The user tips, pulls and pushes a hand truck by this loop, 20,000 a year. Upright, its two legs slide in rails of 27 mm bore, with axes 314 mm apart and tops 908 mm above the floor. Stops hold the leg ends at 292 mm or higher, and 3.5 mm lock wires cross the rails sideways at 760 mm. The top must adjust from 1,350 mm or less to 1,500 mm or more. For cart use the legs go into sockets of the same bore and spacing, 105 mm deep, with the floor 126 mm below their bottoms and the wire 28 mm above them; the top must then stand 900 to 1,150 mm high. Pulls and pushes reach 400 N, shared by the legs. Hands may be wet or gloved.

Height in both uses fixes the length. At 918 mm the loop tops out at 1,210 mm on the stops and at 1,044 mm in the sockets. Each leg has five holes at 110 mm pitch, the first 28 mm from its end to suit the sockets. That gives 440 mm of travel, up to 1,650 mm, with 176 mm of leg still in the rail.

S355 tube, 26 x 1.5 mm, slides in the bore with 1 mm of play before coating. Cart use stresses it most: 200 N acts 800 mm above the socket, which makes 160 N m and 239 MPa. The 4.5 mm holes run sideways, at the neutral axis of that bending.

A CNC bender makes all three bends to one radius, 157 mm, so the top is a half circle with no corner to grip. The upper part leans back 17.5 degrees, which brings the grip 80 mm towards the user. The lean begins above a 626 mm straight, so the leg can go fully down. The leg ends are chamfered, and the loop is powder coated.

The model, in CadQuery:

```python
"""Handle. Its leg ends lie on z = 0; HEIGHT, KNEE_Z, PIN_Z and LEG_HOLES count from the floor, with the legs on the stops."""

from math import cos, radians, sin, tan
import cadquery as cq

HEIGHT, HANDLE_W, HANDLE_D, KNEE_Z, LEAN = 1210, 340, 26, 942, 17.5
HANDLE_L, HANDLE_WALL, LEG_CHAMFER = 918, 1.5, 0.5
STROKE, SETTINGS = 440, 5  # holes in the legs
PIN_Z, PIN_HOLE = 760, 4.5  # 1 mm wider than the lock wire; the rails and sockets have the same holes
LEG_Y = (HANDLE_W - HANDLE_D) / 2  # also the radius of all three bends
LEG_END = HEIGHT - HANDLE_L
LEG_HOLES = [PIN_Z - i * STROKE / (SETTINGS - 1) for i in range(SETTINGS)]
KNEE_CUT = LEG_Y * tan(radians(LEAN / 2))
LEG_LOWER = KNEE_Z - KNEE_CUT - LEG_END
LEG_UPPER = (HEIGHT - HANDLE_D / 2 - KNEE_Z) / cos(radians(LEAN)) - LEG_Y - KNEE_CUT


up = cq.Vector(0, 0, 1)
lean = cq.Vector(sin(radians(LEAN)), 0, cos(radians(LEAN)))

foot = cq.Vector(0, -LEG_Y, 0)
lower = foot + up * LEG_LOWER
knee = lower + cq.Vector(LEG_Y * (1 - cos(radians(LEAN))), 0, LEG_Y * sin(radians(LEAN)))
end = knee + lean * LEG_UPPER
across = cq.Vector(0, 2 * LEG_Y, 0)

path = cq.Wire.assembleEdges(
    [
        cq.Edge.makeLine(foot, lower),
        cq.Edge.makeTangentArc(lower, up, knee),
        cq.Edge.makeLine(knee, end),
        cq.Edge.makeTangentArc(end, lean, end + across),
        cq.Edge.makeLine(end + across, knee + across),
        cq.Edge.makeTangentArc(knee + across, lean * -1, lower + across),
        cq.Edge.makeLine(lower + across, foot + across),
    ]
)

handle = (
    cq.Workplane("XY", origin=(0, -LEG_Y, 0))
    .circle(HANDLE_D / 2)
    .circle(HANDLE_D / 2 - HANDLE_WALL)
    .sweep(path)
    .faces("<Z")
    .edges(cq.selectors.RadiusNthSelector(-1))
    .chamfer(LEG_CHAMFER)
)

pin_holes = (
    cq.Workplane("XZ")
    .pushPoints([(0, z - LEG_END) for z in LEG_HOLES])
    .circle(PIN_HOLE / 2)
    .extrude(HANDLE_W, both=True)
)

result = handle.cut(pin_holes)
```
